- Holds and insulates the contacts of one pole in a 63 A, 690 V fuse switch. A 2 mm side wall closes it; poles repeat every 23.5 mm.
- Datum: rotor axis, x forward, y up; z from the face opposite the side wall.
- Rotor: 34 mm drum, z 2.2 to 14.8; 26 mm journal at z 0. Blade tips sweep 24.5 mm radius, from 0, 90, 180 and 270 degrees back by 45.
- Copper, 1.9 mm thick, above and below: fuse pads, front at x 36, y 28 to 44.5; terminal tails, x 5.3 to 7.2.
- Eight arc plates, 0.91 mm thick.
- Shroud flanges, 36 x 1.5 mm, at y ±43.
- Interlock slides, 3 mm thick, from x 26.5, y ±43.7.
- M4 screws at (-11.4, 35.7) and (11.4, -35.7).
- Earthed feet pinned at (-25.5, ±40), side-wall end; arc gas must leave away from them.
- 60,000 a year.

Everything in the pole has to be put in place and stay there, so I make the housing a tray open toward the side wall. Rotor, copper and plates all drop in along the rotor axis, and the mould pulls the same way. It is moulded in flame-retardant glass-filled polyamide, because it stands between live copper and arcs.

The floor is 2 mm thick, with a 26.4 mm bore for the journal. Slots for the 1.9 mm copper are 2.3 mm wide at the open side and taper with the draft to a close fit at the floor. Low combs with 1 mm slots hold the arc plates.

Two 1.5 mm barriers, at 20 and 200 degrees, part the upper contacts from the lower ones. They stand between the blades' four sweeps, clear of the nearest two, which run from 0 to -45 and from 180 to 135 degrees.

Gas leaves by a flue at top and bottom. Both open only in the first 8 mm from z 0, away from the earthed feet. Sleeves of 9.4 mm outside diameter keep the clamping screws apart from the contact chamber.

CAD program (FreeCAD, mm):

```python
"""Pole housing."""

import math
import FreeCAD as App
import Part
from FreeCAD import Vector

DRAFT, WALL, PLAY = 0.6, 2, 0.2
CORNER, ROOT = WALL / 2, WALL / 4  # inside radii between walls and at ribs
SHUT_OFF, GATE_ROOM = 3, 0.6  # lean of a window's edges, and room for a gate's vestige
AXIS_DEPTH, AXIS_HEIGHT = 33, 65
PITCH = 23.5
HALF_HEIGHT = 50
POLE = PITCH - WALL
POLE_FRONT, POLE_TOP, SHELF = 38, 46.2, 43
JOURNAL_R = 13
STACK_X = 11.4
STACK_Y = 35.7
STACK_HOLE_R = 2.25
SLEEVE_R = 4.7
SLEEVE_BORE_R = 3.55
PEGS, PEG_R, BLIND = [(-17.5, 42), (17.5, -42)], 1.2, 1.2
FOOT_PIN, FOOT_PIN_R, FOOT_PIN_LENGTH = (-25.5, 40), 2, 10
FOOT_START = 34
STEEL = 1.52
COPPER = 1.9
TONGUE, TONGUE_DEPTH = 1.3, 6.5
KNIFE_Z = 8.5
FUSE_KNIFE = 45
BLADE_TIP = 21.5
ROTOR_R = 17
BARRIER = 1.5
BARRIER_ANGLE = 20
TAIL_X = 5.3
STRIP_R = 29.7
STRIP_ANGLE = 125
PAD_X = 36
PAD_START = 28
PAD_END = 44.5
ARM_Y = 21
ARC_PLATE, ARC_IN, ARC_OUT, ARC_NOTCH, ARC_TILT = 0.91, -2, 7.5, (4.4, 4), 35  # from the path of the blades' tips
ARC_ANGLES = [knife + past for knife in range(FUSE_KNIFE, 360, 90) for past in (20, 29)]
FLUE_BACK, FLUE_FRONT, FLUE_TOP, FLUE_EXIT = -19, -13.5, 44, 8
SHROUD_BACK = -10
SHROUD_FRONT = 23
SHROUD_KEY = 1.5
SLIDE_X = 26.5
SLIDE = 3
SLIDE_Y = 43.7
REBATE, REBATE_Y = 1, 44.8
TOOTH_X = {side: SLIDE_X + (SLIDE + side * REBATE) / 2 for side in (1, -1)}  # the lower slide lies turned over
UP = Vector(0, 0, 1)


def span(x0, x1, y0, y1, *radius):
    """The clockwise outline of a rectangle; a radius rounds its corners."""
    y0, y1 = sorted((y0, y1))
    return [(x0, y0, *radius), (x0, y1, *radius), (x1, y1, *radius), (x1, y0, *radius)]


def paired(points):
    """The points, followed by their mirror images in the X axis."""
    return [*points, *((x, -y, *radius) for x, y, *radius in reversed(points))]


def mirrored(*solids):
    """The solids, followed by their mirror images in the XZ plane."""
    return [*solids, *(solid.mirror(Vector(), Vector(0, 1, 0)) for solid in solids)]


def rounded(solid, z, radius):
    """Rounds the edges that lie at height z."""
    return solid.makeFillet(radius, [e for e in solid.Edges if all(abs(v.Z - z) < 1e-4 for v in e.Vertexes)])


def discs(places, radius, z, amount, rounding=0, angle=DRAFT):
    """Round pins along Z, narrowing by the mould's draft; rounding is the radius at their far ends."""
    end_radius = radius - abs(amount) * math.tan(math.radians(angle))
    pins = [Part.makeCone(radius, end_radius, abs(amount), Vector(x, y, z), Vector(0, 0, amount)) for x, y in places]
    return [rounded(pin, z + amount, rounding) for pin in pins] if rounding else pins


def drafted(points, z, amount, angle=DRAFT, radius=0):
    """Extrudes a clockwise outline along Z, narrowing by the mould's draft; a radius rounds its far end.

    A point's third number is the radius of that corner.
    """
    inset = abs(amount) * math.tan(math.radians(angle))
    depth = Vector(0, 0, amount)
    near, far, faces = [], [], []
    for previous, (x, y, *corner), following in zip(points[-1:] + points[:-1], points, points[1:] + points[:1]):
        point = Vector(x, y, z)
        arriving = Vector(x - previous[0], y - previous[1], 0).normalize()
        leaving = Vector(following[0] - x, following[1] - y, 0).normalize()
        a, b = arriving.cross(UP), leaving.cross(UP)  # these point into the outline
        mitre = (a + b) * (1 / (1 + a.dot(b)))
        if not corner:
            near.append([point])
            far.append([point + depth + mitre * inset])
            continue
        side = 1 if arriving.cross(leaving).z < 0 else -1  # convex or concave
        centre = point + mitre * (side * corner[0])
        radii = [corner[0], corner[0] - side * inset]
        normals = [a, (a + b).normalize(), b]
        near.append([centre - n * (side * radii[0]) for n in normals])
        far.append([centre + depth - n * (side * radii[1]) for n in normals])
        start = near[-1][-1 if side > 0 else 0] - centre
        base = centre
        if amount < 0:
            base = centre + depth
            radii.reverse()
        cone = Part.makeCone(radii[0], radii[1], abs(amount), base, UP, math.degrees(arriving.getAngle(leaving)))
        cone.rotate(centre, UP, math.degrees(math.atan2(start.y, start.x)))
        faces += [face for face in cone.Faces if isinstance(face.Surface, Part.Cone)]
    for i in range(len(near)):
        corners = [near[i - 1][-1], near[i][0], far[i][0], far[i - 1][-1]]
        faces.append(Part.Face(Part.makePolygon(corners + corners[:1])))
    for outline in (near, far):
        edges = []
        for corner, following in zip(outline, outline[1:] + outline[:1]):
            if len(corner) == 3:
                edges.append(Part.Arc(*corner).toShape())
            edges.append(Part.LineSegment(corner[-1], following[0]).toShape())
        faces.append(Part.Face(Part.Wire(edges)))
    solid = Part.makeSolid(Part.makeShell(faces))
    return rounded(solid, z + amount, radius) if radius else solid


def on_strip(aside, x):
    """The point at that X of a line beside the terminal's slanting conductor."""
    angle = math.radians(STRIP_ANGLE)
    return x, (STRIP_R + aside - x * math.cos(angle)) / math.sin(angle)


SLEEVES = paired([(-STACK_X, STACK_Y), (STACK_X, STACK_Y)])
STACK_SCREWS = SLEEVES[::2]
ARC_PLACES = [App.Placement(Vector(), App.Rotation(UP, angle))
              * App.Placement(Vector(BLADE_TIP, 0, 0), App.Rotation(UP, ARC_TILT)) for angle in ARC_ANGLES]


def housing_body():
    back = STEEL - AXIS_DEPTH
    body = drafted(paired([(-AXIS_DEPTH, FOOT_START - PLAY), (back, FOOT_START - PLAY), (back, HALF_HEIGHT + 1),
                           (SHROUD_BACK - 3 * PLAY, HALF_HEIGHT + 1), (SHROUD_BACK - 3 * PLAY, POLE_TOP),
                           (POLE_FRONT, POLE_TOP)]), POLE, -POLE)
    half = (SLIDE - REBATE) / 2 + PLAY
    for side, x in TOOTH_X.items():  # lipped grooves guide the interlock slides
        groove = span(SLIDE_X - PLAY, SLIDE_X + SLIDE + PLAY, side * (SLIDE_Y - PLAY), side * (REBATE_Y + 0.1))
        mouth = span(x - half, x + half, side * (POLE_TOP - SLIDE / 2), side * (POLE_TOP + SLIDE / 2))
        body = body.cut([drafted(outline, POLE, -POLE, -DRAFT) for outline in (groove, mouth)])
    return body


def housing_windows():
    """Openings for the shrouds, the fuse's tags and the blind flue mouths, which widen toward the side wall."""
    windows = []  # their edges lean where the mould's halves shut on each other
    for floor, *sides in ((WALL, SHROUD_BACK - PLAY, SHROUD_FRONT + PLAY, SHELF + 1, POLE_TOP),
                          (2 * WALL, PAD_X - PLAY, POLE_FRONT, PAD_START - PLAY, POLE_TOP),
                          (FLUE_EXIT + WALL, FLUE_BACK + 3.4, FLUE_FRONT - 0.5, HALF_HEIGHT - 2, HALF_HEIGHT + 1)):
        windows += mirrored(drafted(span(*sides), floor, POLE - floor, -SHUT_OFF))
    return windows


def flue_exits():
    return mirrored(
        drafted(span(FLUE_BACK + 0.3, FLUE_FRONT - 0.3, FLUE_TOP - 0.8, HALF_HEIGHT - 1), 0, FLUE_EXIT, SHUT_OFF),
        drafted(span(FLUE_BACK + 2.6, FLUE_FRONT - 0.3, FLUE_TOP, AXIS_HEIGHT), 0, FLUE_EXIT, SHUT_OFF))


def tongue_plan(room):
    """The outline of the side wall's tongue, with that much room all round."""
    back, flue = WALL + PLAY - AXIS_DEPTH, FLUE_BACK + PLAY
    return paired([(back - room, 30.8 + room, TONGUE + room), (flue - room, 30.8 + room, 0.7 - room),
                   (flue - room, 40 + room, room), (flue + TONGUE + room, 40 + room, room),
                   (flue + TONGUE + room, 30.8 - TONGUE - room, CORNER + room),
                   (back + TONGUE + room, 30.8 - TONGUE - room, CORNER - room)])


def barrier(wall, side, radius):
    """The outline round a barrier that reaches in from the wall at that X, with a radius at the wall."""
    c, s = math.cos(math.radians(BARRIER_ANGLE)), math.sin(math.radians(BARRIER_ANGLE))
    half = BARRIER / 2

    def at(along, across):
        return side * (along * c - across * s), side * (along * s + across * c)

    return [(*at((side * wall + half * s) / c, half), radius), at(ROTOR_R, half),
            at(ROTOR_R, -half), (*at((side * wall - half * s) / c, -half), radius)]


housing = housing_body()
back, pad, under = WALL - AXIS_DEPTH, PAD_X - COPPER - PLAY, SHELF - WALL
tail, slot, bend = TAIL_X + COPPER + PLAY, COPPER / 2 + PLAY, CORNER + 0.3
front, rib, near, far = PAD_X + PLAY, PAD_START + 0.5, STACK_X - SLEEVE_R, STACK_X + SLEEVE_R

# contact chamber with its gas flues
room = [(back, 31, bend), (FLUE_BACK, 31, 0.5), (FLUE_BACK, FLUE_TOP), (FLUE_FRONT, FLUE_TOP),
        (FLUE_FRONT, STACK_Y + SLEEVE_R, bend), (-far, STACK_Y + 2, SLEEVE_R), (-far, STACK_Y - 2, SLEEVE_R),
        (*on_strip(-slot - TONGUE, -9.5), 0.5), (*on_strip(-slot - TONGUE, 4), bend), (STACK_X - 2, STACK_Y - SLEEVE_R, 4),
        (far, STACK_Y - SLEEVE_R, SLEEVE_R), (far, under, bend), (front, under), (front, rib + WALL),
        (20, rib + WALL, 0.5), (20, rib, 0.5), (front, rib)]
# barriers between the upper and the lower contacts
chamber = [*room, *barrier(front, 1, bend), *paired(room)[len(room):], *barrier(back, -1, bend)]
nook = [(-near, under, bend), (TAIL_X, under), on_strip(0, -near)]
housing = housing.cut([drafted(chamber, POLE, WALL - POLE, radius=CORNER),
                       *mirrored(drafted(nook, POLE, WALL - POLE, radius=CORNER))])

# flat seats for the rotor, the conductors and the shrouds' flanges
seats = [[on_strip(slot, -15), on_strip(slot, TAIL_X - 2.2), (TAIL_X - PLAY, under + 1.5),
          (TAIL_X - PLAY, SHELF + SHROUD_KEY), (tail, SHELF + SHROUD_KEY), on_strip(-slot, tail), on_strip(-slot, -15)],
         span(pad, front, PAD_START - 2 * PLAY, PAD_END + PLAY),
         span(SHROUD_BACK - SHROUD_KEY - PLAY, SHROUD_FRONT + SHROUD_KEY + PLAY, SHELF - PLAY, SHELF + SHROUD_KEY + PLAY)]
housing = housing.cut([*discs([(0, 0)], ROTOR_R + 0.6, POLE, WALL - POLE),
                       *mirrored(*(drafted(seat, POLE, WALL - POLE) for seat in seats))])

# room for the side wall's tongue, and for its root and those of the spigots
housing = housing.cut(drafted(span(back, back + TONGUE + 2 * PLAY, -ARM_Y, 0), POLE, -TONGUE_DEPTH - PLAY))
housing = housing.cut([drafted(tongue_plan(ROOT + 0.1), POLE, -ROOT, 45),
                       *discs(SLEEVES, SLEEVE_BORE_R + ROOT - 0.1, POLE, -ROOT, angle=45)])
housing = housing.cut(housing_windows())

# pockets for the shrouds' gates
housing = housing.cut(mirrored(drafted(span(SHROUD_BACK - SHROUD_KEY - GATE_ROOM - 0.1, SHROUD_BACK,
                                            SHELF - PLAY, SHELF + SHROUD_KEY + PLAY), POLE, PITCH / 2 - WALL - POLE)))

# The flues open on the side away from the earthed feet; on the near side their mouths are blind
housing = housing.cut(flue_exits())
housing = housing.cut(mirrored(drafted(span(FLUE_BACK + 0.3, FLUE_FRONT - 0.3, FLUE_TOP + WALL, HALF_HEIGHT - 1),
                                       POLE, FLUE_EXIT + WALL - POLE)))

hollows = [span(FOOT_PIN[0] - 4.3, FOOT_PIN[0] + 4.3, y - width / 2, y + width / 2, bend)
           for y, width in ((46.3, 5.4), (34.7, 3.4))]
housing = housing.cut([*discs(SLEEVES, SLEEVE_BORE_R, POLE, WALL - POLE, CORNER),
                       *mirrored(*(drafted(hollow, POLE, WALL - POLE, radius=CORNER) for hollow in hollows))])

# combs that hold the arc plates
frames, slots = [
    [Part.makeBox(ARC_OUT - ARC_IN + 2 * end, ARC_PLATE + 2 * side, KNIFE_Z - ARC_NOTCH[1] - WALL,
                  Vector(ARC_IN - end, -ARC_PLATE / 2 - side, WALL)).transformed(place.toMatrix())
     for place in ARC_PLACES]
    for end, side in ((1, 1.2), (0.1, 0.05))]
combs = frames[0].multiFuse(frames[1:]).cut(slots)

housing = housing.cut([Part.makeCylinder(JOURNAL_R + PLAY, WALL),
                       *(Part.makeCylinder(STACK_HOLE_R, WALL, Vector(x, y, 0)) for x, y in STACK_SCREWS)])

pin_end = POLE + STEEL - FOOT_PIN_LENGTH
housing = housing.cut([Part.makeCylinder(FOOT_PIN_R, POLE - pin_end, Vector(x, y, pin_end))
                       for x, y in paired([FOOT_PIN])])
housing = housing.cut(discs(paired([FOOT_PIN]), FOOT_PIN_R + 0.3, 0, pin_end))

# room for the feet's bends
housing = housing.cut(mirrored(Part.makeBox(STEEL + 0.6, AXIS_HEIGHT - FOOT_START + PLAY, 0.6,
                                            Vector(-AXIS_DEPTH, FOOT_START - PLAY, POLE - 0.6))))

# pegs that locate the next pole
pegs = [Part.makeCylinder(PEG_R - 0.1, BLIND - PLAY, Vector(x, y, PLAY - BLIND)) for x, y in PEGS]

# lugs for accessories
lugs = [Part.makeBox(2.4, 1.6, WALL - PLAY, Vector(x - 1.2, y - 0.8, POLE))
        for x, y in paired([(-17.5, HALF_HEIGHT), (-12.1, HALF_HEIGHT)])]

result = housing.multiFuse([combs, *pegs, *lugs]).removeSplitter()
Part.show(result)
```
